Please design the adjustable mount between a planetary reducer and the plate that carries it, on a rack drive. Datum: the reducer's axis, at the underside of the carrying plate.

The reducer stands upward through a window of 100 × 94 mm in the carrying plate, and its flange face lies at the datum. It has an 80 mm pilot, 8 mm long, and four M6 threads, 14 mm deep, on a 100 mm circle. The carrying plate has four 12.5 mm holes at ±30 mm toward the rack and ±78 mm along it. M8 screws come down through them with wide washers, and the mount is shifted to set the tooth mesh.

Below, the pinion's upper face lies 14 mm under the datum and the rack's top 16 mm under it. The pinion pushes with up to 2.2 kN along the rack and is forced away from it with 0.85 kN. Its helical teeth also push it up or down with 0.8 kN.

The mount must locate the reducer exactly, slide for adjustment, and then stay put by friction alone.

It is a 100 × 180 × 12 mm plate of 6061, milled so that both faces are flat and the bore is square to them. At 12 mm it stays 2 mm above the pinion and 4 mm above the rack. The 80 mm bore takes the pilot, with a 0.5 mm chamfer to start it. Four M6 screws enter from below and sink 7 mm deep, so no head stands out toward the rack. That leaves 5 mm under each head.

Four M8 threads go right through at ±30 and ±78 mm. The length of 180 mm gives the plate 43 mm of bearing beyond the window at each end. Even at a modest 12 kN per screw and a friction of 0.15, they hold 7.2 kN, or 7.1 kN while the teeth pull the pinion down, against a combined force of 2.4 kN in the plate's plane. The screws' 12.5 mm holes allow about 2 mm of shift either way.

The part in CadQuery (millimetres):

```python
"""Drive plate, with x toward the rack. z = 0 is its lower face; the datum lies on its upper face, at z = 12."""

import math
import cadquery as cq

CLEAR, SINK = 6.6, 11  # for M6 cap screws
REDUCER = dict(pilot=80, circle=100)
DRIVE_PLATE, DRIVE_SCREWS = (100, 180, 12), (30, 78)

w, length, t = DRIVE_PLATE
bolt_pitch = REDUCER["circle"] * math.cos(math.radians(45))

# Plate with the reducer's pilot bore, chamfered at its upper mouth
plate = (
    cq.Workplane("XY")
    .box(w, length, t, centered=(True, True, False))
    .edges("|Z")
    .fillet(6)
    .faces(">Z")
    .workplane(origin=(0, 0, t))
    .hole(REDUCER["pilot"])
    .faces(">Z")
    .edges(cq.selectors.RadiusNthSelector(-1))
    .chamfer(0.5)
)

# Clearance holes, counterbored for cap screws from the lower face
plate = (
    plate.faces("<Z")
    .workplane(origin=(0, 0, 0))
    .rarray(bolt_pitch, bolt_pitch, 2, 2)
    .cboreHole(CLEAR, SINK, 6 + 1)
)

# At a thread's own diameter the holes are tapped through
plate = (
    plate.faces(">Z")
    .workplane(origin=(0, 0, t))
    .rarray(2 * DRIVE_SCREWS[0], 2 * DRIVE_SCREWS[1], 2, 2)
    .hole(8)
)

result = plate
```
